Crank torque turns a bronze nut at the top of the valve's actuator. The block you are to design holds that nut: free to turn, fixed along its axis both ways, and centred.

Take the housing's top face as datum. The housing is 76 mm across, with a register bore of 56 mm, 19.5 mm deep, a bore of 47.5 mm below that, and four M4 threads on a 65 mm circle. The nut's shank is 29.96 mm in diameter. Its collar faces up at −24 mm, and a lock nut can be set down to about +8 mm. Two thrust ball bearings 51106 (30 × 47 × 11 mm) go on the shank. The knob's underside turns at +11.5 mm.

Thrust reaches 2 kN, pushing the nut outward when the valve is closed hard. The place is dry, in air, below 60 °C. 300 a year.

Thrust goes both ways, so I put one bearing on each side of a web. Collar and lock nut then clamp bearings and web together, and play can be set. The 32 mm between them, less two bearings of 11 mm, leaves a web 10 mm thick.

The web's bore, 30.1 mm, also centres the nut's shank, which saves a radial bearing. The block is 6061-T6, anodised so that the bronze runs on a hard surface. The bearing seats are 47.5 mm, half a millimetre over the bearings, so only the web does the centring.

A 55.9 mm spigot fits the housing's register. The flange above it is 76 mm across and 9.5 mm thick, 2 mm short of the knob, and the upper bearing lies below its top face. The four M4 screws are counterbored 4.5 mm deep to stay under the knob. At 2 kN each carries 500 N, about 57 MPa. All the round features are turned; the screw holes follow on the mill.

CAD program (build123d, mm):

```python
"""Bearing block. Heights are from the housing's foot; the brief's datum, the housing's top face, is at z = 115.5."""

from math import cos, radians, sin
from build123d import *

HOUSING_D = 76
HOUSING_L = 115.5
BLOCK_TOP = 125
REGISTER_D = 56
BLOCK_CIRCLE = 65
THRUST_BORE = 30
THRUST_OD = 47
THRUST_SEAT = THRUST_OD + 0.5
WEB_BORE = THRUST_BORE + 0.1
WEB_Z = 102.5
WEB_TOP = 112.5
SPIGOT_Z = 98.5
COUNTERBORE_D, COUNTERBORE_DEEP = 8, 4.5
HANGING = (Align.CENTER, Align.CENTER, Align.MAX)


def around(diameter, count, start=0):
    """Places on a bolt circle."""
    return [(diameter / 2 * cos(radians(start + k * 360 / count)), diameter / 2 * sin(radians(start + k * 360 / count))) for k in range(count)]


BLOCK_SCREWS = around(BLOCK_CIRCLE, 4, 45)

with BuildPart() as block:
    with Locations((0, 0, BLOCK_TOP)):
        Cylinder(HOUSING_D / 2, BLOCK_TOP - HOUSING_L, align=HANGING)
        chamfer(block.edges().filter_by(GeomType.CIRCLE), 0.3)
        Cylinder(REGISTER_D / 2 - 0.05, BLOCK_TOP - SPIGOT_Z, align=HANGING)
        CounterBoreHole(WEB_BORE / 2, THRUST_SEAT / 2, BLOCK_TOP - WEB_TOP, BLOCK_TOP)  # the web is the nut's radial bearing
        with Locations(*BLOCK_SCREWS):
            CounterBoreHole(2.25, COUNTERBORE_D / 2, COUNTERBORE_DEEP, BLOCK_TOP - HOUSING_L)
    with Locations((0, 0, WEB_Z)):
        Cylinder(THRUST_SEAT / 2, WEB_Z, align=HANGING, mode=Mode.SUBTRACT)

result = block.part
```
